- Carries a motor drive's circuit board inside a control box, and forms two sides of its case.
- Board: 104 x 78 mm, four M3 fixings on 92 x 66 mm, under 0.5 kg with its parts. It is live at mains voltage, so its underside needs at least 3 mm to any metal but its fixings. Wires enter along one 104 mm edge.
- Box wall: 1.2 mm steel, painted and earthed. Two M4 x 6 screws come from outside. Seen from inside the box, they stand 48 mm left and 22 mm up, and 48 mm right and 22 mm down from the board's middle.
- Free room on the wall: 140 mm wide, from 43 mm below to 60 mm above the board's middle, 80 mm deep.
- A sheet lid slides over and takes one M3 screw at each side.
- The board's parts stand up to 30 mm high.
- 1,000 a year.

The board needs a floor and two walls, with its wiring edge open. That is a U, bent from one laser-cut blank. I take 2 mm aluminium 5052, which is light, bends well and needs no paint.

The floor is 120 x 85 mm, so the board has 6 mm of air to each wall. The walls are 44 mm high, enough for the posts, the board and its 30 mm parts under the lid.

No loose nuts can be reached once the board is in, so every thread is pressed into the sheet. Four 4.2 mm holes take posts, 8 mm high from the outer face, which hold the board 6 mm above the floor and 3.7 mm above the ends of the box's screws. Two 5.4 mm holes take M4 nuts for the box's screws. One 4.2 mm hole in each wall takes an M3 nut for the lid.

The two screws alone wouldn't surely earth this base: paint lies between it and the box wall, and under their heads. If a mains wire came loose against it, the base and the screw heads outside the box could be live. So I ask the box's designer for a toothed M4 washer, 0.5 mm thick, under each head. It bites through the paint, and earth runs from the wall through washer, screw and nut to the bare aluminium. The screws still reach through their nuts, and their ends stay 3.7 mm from the board.

The part in OpenSCAD (millimetres):

```openscad
// Drive base.

$fn = 96;

CLINCH_HOLE_3 = 4.2;
CLINCH_HOLE_4 = 5.4;
DRIVE_L = 120;
DRIVE_H = 85;
DRIVE_WALL = 44;
DRIVE_T = 2;
DRIVE_SCREWS = [[-48, 22], [48, -22]];  // toothed washers under their heads earth the base
DRIVE_LID_SCREW = [-12, 34];
BOARD_HOLES = [92, 66];
HANDS = [1, -1];
BOARD_SCREWS = [for (i = HANDS, j = HANDS) [i * BOARD_HOLES[0] / 2, j * BOARD_HOLES[1] / 2]];
eps = 0.1;

module rounded_rectangle(width, height, r) {
    offset(r = r) square([width - 2 * r, height - 2 * r], center = true);
}

// Section of a sheet bent to a U: its back lies on the x axis, its legs point along y.
module channel(width, depth, t, r) {
    difference() {
        translate([0, depth]) difference() {
            rounded_rectangle(width, 2 * depth, r + t);
            rounded_rectangle(width - 2 * t, 2 * (depth - t), r);
        }
        translate([-width / 2 - eps, depth]) square([width + 2 * eps, depth + eps]);
    }
}

// Hole through the back of the channel.
module back_hole(d) {
    translate([0, 0, -eps]) cylinder(d = d, h = DRIVE_T + 2 * eps);
}

difference() {
    rotate([90, 0, 0])
        linear_extrude(height = DRIVE_H, center = true)
            channel(DRIVE_L, DRIVE_WALL, DRIVE_T, DRIVE_T);

    for (p = DRIVE_SCREWS) translate(p) back_hole(CLINCH_HOLE_4);
    for (p = BOARD_SCREWS) translate(p) back_hole(CLINCH_HOLE_3);

    // The lid screws' holes go through both legs.
    translate([0, DRIVE_LID_SCREW[0], DRIVE_LID_SCREW[1]])
        rotate([0, 90, 0])
            cylinder(d = CLINCH_HOLE_3, h = DRIVE_L + 2 * eps, center = true);
}
```
